The gripper of a small robot arm has two fingers that mesh and close together. Each finger is two layers deep. This is the lower layer of the driven finger, and the servo's horn is screwed to it. The datum is the servo axis, with x along the finger's root.

- Horn on the top face, along x: hub 7 mm across, 2 mm screws from below at x = 8.5 and 13.5 mm. The servo's collar ends 3.7 mm below the horn's seat.
- Partner: axis 20 mm away, turning equally and oppositely through 70 degrees. Seen from above, it lies 243 degrees anticlockwise from x with the claw closed, and 173 degrees with it open. Its teeth are involute, 12 to the full circle, 20 degrees pressure angle, tip radius 11.6 mm. Its finger's root always mirrors this one's, and one tooth stands 36 degrees from that root, on the side toward this finger.
- Upper layer: the same outline and 3 mm thick, on 2 mm spacers. M3 screws at (22, 0) and (37, -5.5) join the two.
- Tip at (50.7, -27.6), its last 12 mm running 41 degrees below x. A soft cap of 8 mm bore slides 11.5 mm over both layers.
- Stall torque 0.18 N m, half of it passed to the partner in a grip, and all of it when the partner alone is blocked.
- 3,000 a year.

Gear and finger are cut as one piece from 3 mm plywood, so no joint has to carry torque between them. The part is painted black. At 3 mm it clears the servo's collar by 0.7 mm.

The gear has module 20 / 12 = 1.67, with 0.25 mm of backlash for a dry wooden mesh. Ten teeth are cut. The two that would lie where the finger leaves are left out.

With the partner alone blocked, the teeth pass on 180 N mm at 10 mm radius, which is 18 N, or 9 N for each layer. A tooth is 2.2 mm wide at its root. With the force at its tip, the stress is 6 x 9 x 3.6 / (3 x 2.2²) = 13.4 MPa, acceptable for plywood.

The finger is 6 mm wide and bends in four straight runs to the tip. It widens to 8.6 and 11 mm round the two M3 holes. With both layers the tip measures 6 x 8 mm. Its 28 mm girth stretches the cap's 25 mm bore, so the cap grips without glue.

The part in build123d (millimetres):

```python
"""Lower drive finger."""

from math import acos, cos, degrees, radians, sin, tan
from build123d import *

PLY = 3
M3_HOLE, M2_HOLE = 3.2, 2.2
HUB_HOLE = 7.3
HORN_HOLES = (8.5, 13.5)
GEAR_CENTRES = 20
TEETH, PRESSURE_ANGLE, BACKLASH, TIP_R, ROOT_R = 12, 20, 0.25, 11.6, 8
DRIVE_PHASE = 9
FINGER_W = 6
FINGER_RUNS = [(22, 0), (16, 20), (15, 72), (12, 41)]  # length, and angle toward the other finger
KNUCKLES = (8.6, 11)


def polar(r, angle):
    return r * cos(radians(angle)), r * sin(radians(angle))


def horn_seat(screws=HORN_HOLES, screw_hole=M2_HOLE):
    """Holes for a horn's hub and its two screws."""
    with BuildSketch() as seat:
        Circle(HUB_HOLE / 2)
        with Locations(*[(x, 0) for x in screws]):
            Circle(screw_hole / 2)
    return seat.sketch


def gear(phase):
    """Involute teeth, left out where the finger leaves along +x."""
    pitch_r = GEAR_CENTRES / 2
    base_r = pitch_r * cos(radians(PRESSURE_ANGLE))

    def half(r):
        involute = [tan(a) - a for a in (radians(PRESSURE_ANGLE), acos(base_r / r))]
        return 90 / TEETH + degrees(involute[0] - involute[1] - BACKLASH / 4 / pitch_r)

    flank = [(r, half(r)) for r in (base_r, (base_r + TIP_R) / 2, TIP_R)]
    with BuildSketch() as tooth:
        with BuildLine():
            for side in (-1, 1):
                Line(polar(ROOT_R - 1, side * flank[0][1]), polar(base_r, side * flank[0][1]))
                ThreePointArc(*[polar(r, side * a) for r, a in flank])
            for r, a in ((ROOT_R - 1, flank[0][1]), flank[-1]):
                Line(polar(r, -a), polar(r, a))
        make_face()
    with BuildSketch() as wheel:
        Circle(ROOT_R)
        for k in range(TEETH):
            if 22 < (angle := (phase + k * 360 / TEETH) % 360) < 338:
                add(tooth.sketch, rotation=angle)
    return wheel.sketch


def finger_line(hand):
    """Axis, two knuckles, knee and tip; hand is the side of +x to which the finger curls."""
    points = [Vector(0, 0)]
    for length, angle in FINGER_RUNS:
        points.append(points[-1] + Vector(polar(length, hand * angle)))
    return points


def finger_outline(hand, phase):
    points = finger_line(hand)
    with BuildSketch() as finger:
        add(gear(phase))
        for start, (length, angle) in zip(points, FINGER_RUNS):
            with Locations(Location(start, hand * angle)):
                Rectangle(length, FINGER_W, align=(Align.MIN, Align.CENTER))
        for point, d in zip(points[1:], (*KNUCKLES, FINGER_W)):
            with Locations(point):
                Circle(d / 2)
        with Locations(*points[1:3]):
            Circle(M3_HOLE / 2, mode=Mode.SUBTRACT)
    return finger.sketch


with BuildPart() as finger:
    with BuildSketch():
        add(finger_outline(-1, DRIVE_PHASE))
        add(horn_seat(), mode=Mode.SUBTRACT)
    extrude(amount=PLY)

result = finger.part
```
